- Closes the rear left wall of an equipment bay that holds a mains supply and a control board, and ties the bay's upper rail to its lower one.
- Datum: the wall's lower corner at the side post; s along the wall, h upward.
- Field: 520 long, 367.7 high.
- Rails 25 wide run along the wall, with slots for M5 nuts at h = 12.5 and 355.2.
- Mains inlet centred at s = 90, h = 98: body 27.4 wide by 47.4 high, two M3 screws 40 apart on the horizontal centreline.
- Fan 80 square, 25 thick, centred at s = 315, h = 70, with holes on a 71.5 square for 4.8 tapping screws. It must draw air in; no finger may enter.
- The panel needs an M4 earth connection.
- Load: a 200 N push along the wall.
- Dry foyer; 4 a year.

Live parts sit behind this panel, so it must be metal and earthed. Aluminium sheet 1.52 thick, left bare, gives the earth stud clean contact; its 4 mm hole lies between inlet and fan.

The panel measures 518 by 365.7, which leaves 1 free at every edge of its field. Six 5.5 holes, three on each rail, carry the push. It passes through both rows in turn, so each screw takes 200 / 3 = 67 N along the rail. The rows lie 342.7 apart, so the push also tries to turn the panel: that puts 200 × 342.7 / (4 × 200) = 86 N across the rail on each of the four outer screws. Together these make 109 N, which is little for an M5 screw. The sheet between the rows acts as a shear web, so the bay needs no diagonal brace.

The inlet's opening is 28 by 48, 0.3 larger than the body on each side. For the fan I cut the grille into the panel and save a bought guard. Seven slots, 5 wide and 9 apart, fill a 74 mm circle and leave bars of 4. A finger cannot pass, and about 2,200 mm² stays open.

All of this is one flat laser-cut blank without bends.

The model, in CadQuery:

```python
"""Inlet panel, drawn from the wall's lower corner at the side post: s runs along -x, h along y, and z points out of the bay.
Heights in the program count from the ground; h = 0 lies at bay_z."""

import math
import cadquery as cq


def sin(angle):
    return math.sin(math.radians(angle))


skin_t = 1.52
tray_t = 2.28
clearance = {3: 3.4, 4: 4.5, 5: 5.5, 6: 6.6, 8: 9, 10: 11}  # ISO 273
post_w, bar_w = 40, 25  # slotted profiles from stock: item Profile 8 40x40 E, and 80/20 25-2525
half_w = 280
wall_angle = 30
wall_l = (half_w - post_w / 2) / sin(wall_angle)
base_z = 700
deck_z = 1080
deck_t = 10
bay_z, bay_top = base_z + tray_t, deck_z - deck_t
panel_screw_s = (50, 250, 450)
inlet_at, inlet_cut, inlet_pitch = (90, 800), (28, 48), 40  # along the rear left wall, and height
vent_at, vent_slot, vent_pitch = (315, 772), 5, 9  # the fan blows across the control board
panel_stud = (170, 800)
fan_w = 80
fan_pitch = 71.5

panel_screws = [(s, z) for s in panel_screw_s for z in (bay_z + bar_w / 2, bay_top - bar_w / 2)]


def on_panel(side, s, z):
    return side * s, z - bay_z


def rear_panel(side):
    """Screwed to the outside of both rails of a rear wall, it ties them together."""
    return (
        cq.Workplane("XY")
        .moveTo(side * wall_l / 2, (bay_top - bay_z) / 2)
        .rect(wall_l - 2, bay_top - bay_z - 2)
        .extrude(skin_t)
        .edges("|Z")
        .fillet(2)
        .pushPoints([on_panel(side, *spot) for spot in panel_screws])
        .circle(clearance[5] / 2)
        .cutBlind(skin_t)
        .pushPoints([on_panel(side, *panel_stud)])
        .circle(4 / 2)
        .cutBlind(skin_t)
    )


def make_inlet_panel():
    inlet = (
        cq.Workplane("XY", origin=(*on_panel(-1, *inlet_at), 0))
        .rect(*inlet_cut)
        .extrude(skin_t)
        .edges("|Z")
        .fillet(1)
        .rarray(inlet_pitch, 1, 2, 1)
        .circle(clearance[3] / 2)
        .extrude(skin_t)
    )
    vent = (
        cq.Workplane("XY", origin=(*on_panel(-1, *vent_at), 0))
        .rarray(fan_pitch, fan_pitch, 2, 2)
        .circle(clearance[5] / 2)
        .extrude(skin_t)
    )
    for row in range(-3, 4):
        length = 2 * math.sqrt((fan_w / 2 - 3) ** 2 - (row * vent_pitch) ** 2)
        vent = vent.pushPoints([(0, row * vent_pitch)]).slot2D(length, vent_slot).extrude(skin_t)
    return rear_panel(-1).cut(inlet).cut(vent)


result = make_inlet_panel()
```
